Six oil buffers catch a leg at the end of its travel. We need the moving part that gathers their force. Datum: the plane on which the buffers' shoulders bear, z away from them.

- Buffers: M36 x 1.5 spigots, 26 mm long, on a 224 mm circle.
- Posts: six of 21.8 mm on a 252 mm circle, midway between the buffers. The part slides 60 mm along them, on flanged bushes 25 mm outside and 20 mm long.
- Through the middle: a 149.9 mm sleeve, in a bush 155 mm outside and 60 mm long.
- The rod's 170 mm strike ring lands at z = 99, through a fixed stop plate with a 174 mm bore.
- That plate's underside is at z = 87 when parked, and stops the part after 60 mm.

Total force 270 kN. Yearly need: 240.

The strike ring lands near the sleeve while the buffers stand further out, so the ring is bent like a dished washer. Stress is estimated at 240 MPa and still to be tested, which is why it is 42CrMo4.

The stop plate at 87 mm and the 60 mm of travel fix the flange at 27 mm, enough for the whole 26 mm spigot. Its 295 mm diameter leaves 9 mm of metal outside the post bushes.

A neck of 170 mm rises to z = 99 and passes the stop plate with 2 mm to spare all round. At its thinnest, over the bush seat, it has 3,820 mm²: 270,000 / 3,820 = 71 MPa. Beyond the bush the bore is 152 mm and clears the sleeve.

The ring is turned in two chuckings. The post holes are reamed and the M36 threads cut in a jig, so that six posts and six buffers line up. Then it is painted.

The part in FreeCAD (millimetres):

```python
"""Collar ring."""

from math import cos, radians, sin

import FreeCAD as App
import Part
from FreeCAD import Vector


def polar(r, angle):
    return r * cos(radians(angle)), r * sin(radians(angle))


def bolt_circle(diameter, count, z, first=0):
    return [Vector(*polar(diameter / 2, first + k * 360 / count), z) for k in range(count)]


H7 = 0.02
COLLAR_D = 295
RING_T = 27
CUSHION = 60
STRIKE_T = 15
POST_PCD = 252
POST_BUSH = (22, 25, 20)
CLOCK = 45
BUFFER_PCD = 224
BUFFER_THREAD = (36, 1.5)
SLEEVE_D = 150
NECK_D = 170
COLLAR_BUSH = (SLEEVE_D + 0.13, 155, 60)
COLLAR_L = RING_T + CUSHION + RING_T - STRIKE_T

edge = 0.6  # lead-in chamfer on every outer corner
ring_r = COLLAR_D / 2
neck_r = NECK_D / 2
bush_r = (COLLAR_BUSH[1] + H7) / 2
bush_l = COLLAR_BUSH[2]
bore_r = (SLEEVE_D + 2) / 2

# The half section as (r, z), up the outside and down the inside, square outer corners chamfered
half_section = [
    (ring_r - edge, 0),
    (ring_r, edge),
    (ring_r, RING_T - edge),
    (ring_r - edge, RING_T),
    (neck_r, RING_T),
    (neck_r, COLLAR_L - edge),
    (neck_r - edge, COLLAR_L),
    (bore_r + edge, COLLAR_L),
    (bore_r, COLLAR_L - edge),
    (bore_r, bush_l + edge),
    (bore_r + edge, bush_l),
    (bush_r, bush_l),
    (bush_r, edge),
    (bush_r + edge, 0),
]
points = [Vector(r, 0, z) for r, z in half_section]
profile = Part.Face(Part.makePolygon(points + points[:1]))
piece = profile.revolve(Vector(0, 0, 0), Vector(0, 0, 1), 360)

holes = [Part.makeCylinder(POST_BUSH[1] / 2, RING_T, spot) for spot in bolt_circle(POST_PCD, 6, 0, CLOCK)]
holes += [Part.makeCylinder(BUFFER_THREAD[0] / 2, RING_T, spot) for spot in bolt_circle(BUFFER_PCD, 6, 0, CLOCK + 30)]

result = piece.cut(holes)
Part.show(result)
```
